We have a robot whose two brittle side plates are held together by a single cross post. You're designing the long half; a screw closes it from the far side.

The plates' inner faces are 55 mm apart, and each plate is 2.7 mm thick, give or take 0.15. The post passes through a 5.2 mm round hole in each. The screw is M4, 8 mm long under a 9.5 mm head, with its first 0.7 mm unthreaded. However hard a child tightens it, neither plate may be drawn in by more than 0.1 mm. A tyre runs 6.7 mm outside each plate.

A battery holder leans on the post between the plates and can push sideways with 52 N, at worst in the middle. Children undo the screw and close it again at every cell change. 20,000 a year.

The plates measure 60.4 mm over their outer faces. I make the shank 60.5 mm long, so the screw's head stops on the end of the shank and not on the plates. Sheet over 2.75 mm thick gets drawn in, by 0.1 mm a side at most.

It is cold headed from C10C steel, since a head on a long plain shank wastes almost no metal that way, then nickel plated. The shank is 5 mm: 52 x 55 / 4 = 715 N mm on 12.3 mm³ gives 58 MPa. The head is 9.5 x 1.7 mm with a rounded rim, well inside the tyre's gap. A smooth head would give nothing to hold: the post could spin in its round holes along with the screw, and a child then couldn't undo or tighten it. So the head has a slot right across, 1 mm wide and 0.8 mm deep, for a second screwdriver; that leaves 0.9 mm of steel under the slot.

The far end is drilled and tapped M4 to 9.5 mm, deeper than the screw reaches. Its first 1.5 mm is opened to 4.1 mm, to swallow the screw's unthreaded neck. Outside, the last 0.6 mm tapers to 4.7 mm, so the post finds the second hole.

CAD program (CadQuery, mm):

```python
"""Post barrel."""

from math import radians, tan
import cadquery as cq

PLATE_T = 2.7
INNER_W = 55
POST_D, POST_HEAD_D, POST_HEAD_H, POST_HEAD_R, POST_CHAMFER = 5, 9.5, 1.7, 0.8, 0.3
POST_THREAD = 4
POST_TAP_DEPTH = 9.5
POST_DRILL = 3.3
POST_DRILL_DEPTH = 12
POST_RELIEF_D, POST_RELIEF_L = 4.1, 1.5  # takes the screw's neck and the run-out of its thread
POST_SLOT_W, POST_SLOT_DEPTH = 1, 0.8  # for a second screwdriver, which keeps the post from spinning with its screw
POST_END_PLAY = 0.1
POST_TAPER = 0.6
SIDE_X = INNER_W / 2
OUTER_X = SIDE_X + PLATE_T
POST_L = 2 * OUTER_X + POST_END_PLAY


def turned(profile):
    """A solid of revolution about z from its (r, z) corners."""
    return cq.Workplane("XZ").polyline(profile).close().revolve(360, (0, 0), (0, 1))


barrel = turned([(0, -POST_L), ((POST_D - POST_CHAMFER) / 2, -POST_L), (POST_D / 2, -POST_L + POST_TAPER),
                 (POST_D / 2, 0), (POST_HEAD_D / 2, 0), (POST_HEAD_D / 2, POST_HEAD_H), (0, POST_HEAD_H)])
barrel = barrel.faces(">Z").edges().fillet(POST_HEAD_R)

slot = (
    cq.Workplane("XY", origin=(0, 0, POST_HEAD_H - POST_SLOT_DEPTH))
    .rect(POST_HEAD_D + 1, POST_SLOT_W)
    .extrude(POST_SLOT_DEPTH + 1)
)

point = POST_DRILL / 2 / tan(radians(59))
bore = turned([(0, 0), (POST_RELIEF_D / 2, 0), (POST_RELIEF_D / 2, POST_RELIEF_L), (POST_THREAD / 2, POST_RELIEF_L),
               (POST_THREAD / 2, POST_TAP_DEPTH), (POST_DRILL / 2, POST_TAP_DEPTH),
               (POST_DRILL / 2, POST_DRILL_DEPTH), (0, POST_DRILL_DEPTH + point)])

result = barrel.cut(slot).cut(bore.translate((0, 0, -POST_L)))
```
